Falling waste must not reach a grab's cylinder from the side. A sloping front plate already covers it from above; you design the side plate that is welded along the front plate's edge, left and right. That makes 480 a year.

Measure from the top corner of that edge: x down the edge, y toward the body. The front plate is 655 mm long and 5 mm thick. Lugs fill the space beside its first 70 mm. Two M12 bolts at (556, 278) and (630, 296) hold the side plate to a bracket on its inner face.

With the grab open, the axis of the cylinder's lower pin crosses your plate at (772, 161). The cover should reach past this pin, yet a grease gun must get to the nipple in the pin's end with the shield in place. The shield is lifted off by hand, so keep it light and safe to touch.

It is a flat guard, so it is laser cut from 5 mm S235, matching the front plate for an even weld. The unhardened sheet can be beaten straight after a knock.

The cheek starts at x = 100, clear of the lugs, and runs on to x = 860, beyond the front plate's end and past the lower pin. It is narrow at the top and over 300 mm deep near the foot, where it reaches the bracket. Both bolt holes, 13.5 mm, lie 29 mm from the edge.

Round the pin's position I cut a four-sided window, about 97 mm wide at the pin's height. The grease gun goes in there while the plate still covers the area around it. The window also saves 0.8 kg and leaves 6 kg.

Most of the outer corners are rounded, and the outline and the window are ground 0.4 mm on both faces for the fitter's hands. The plate has no handed feature, so it turns over for the other side.

The part in build123d (millimetres):

```python
"""Shield cheek."""

from build123d import *

M6, M8, M10, M12, M16, M20 = (6, 1, 5), (8, 1.25, 6.8), (10, 1.5, 8.5), (12, 1.75, 10.2), (16, 2, 14), (20, 2.5, 17.5)
CLEAR = {M6: 6.6, M8: 9, M10: 11, M12: 13.5, M16: 17.5, M20: 22}
EDGE_BREAK = 0.4  # ground on the open edges of plates, for the fitter's hands and the paint


def outline(corners):
    """A polygon; a third number rounds that corner."""
    with BuildSketch() as shape:
        Polygon(*[c[:2] for c in corners], align=None)
        for x, y, *radius in corners:
            if radius:
                fillet(shape.vertices().sort_by_distance((x, y, 0))[0], radius[0])
    return shape.sketch


def rims(plate):
    """The edges on both faces of a flat plate."""
    faces = plate.faces().filter_by(Axis.Z).sort_by(Axis.Z)
    return faces[0].edges() + faces[-1].edges()


SHIELD_T = 5
CHEEK_OUTLINE = [(100, 0), (785, 0, 20), (835, 72, 20), (860, 300, 20), (797, 366, 20), (442, 280, 20), (350, 180), (215, 90, 100), (130, 24, 20), (100, 24, 5)]
CHEEK_WINDOW = [(704, 48, 12), (798, 48, 12), (816, 296, 12), (712, 238, 12)]
CHEEK_BOLTS = [(556, 278), (630, 296)]

with BuildPart() as cheek:
    extrude(outline(CHEEK_OUTLINE), amount=SHIELD_T / 2, both=True)
    extrude(outline(CHEEK_WINDOW), amount=SHIELD_T / 2, both=True, mode=Mode.SUBTRACT)
    chamfer(rims(cheek), EDGE_BREAK)
    with Locations(*CHEEK_BOLTS):
        Hole(CLEAR[M12] / 2)

result = cheek.part
```
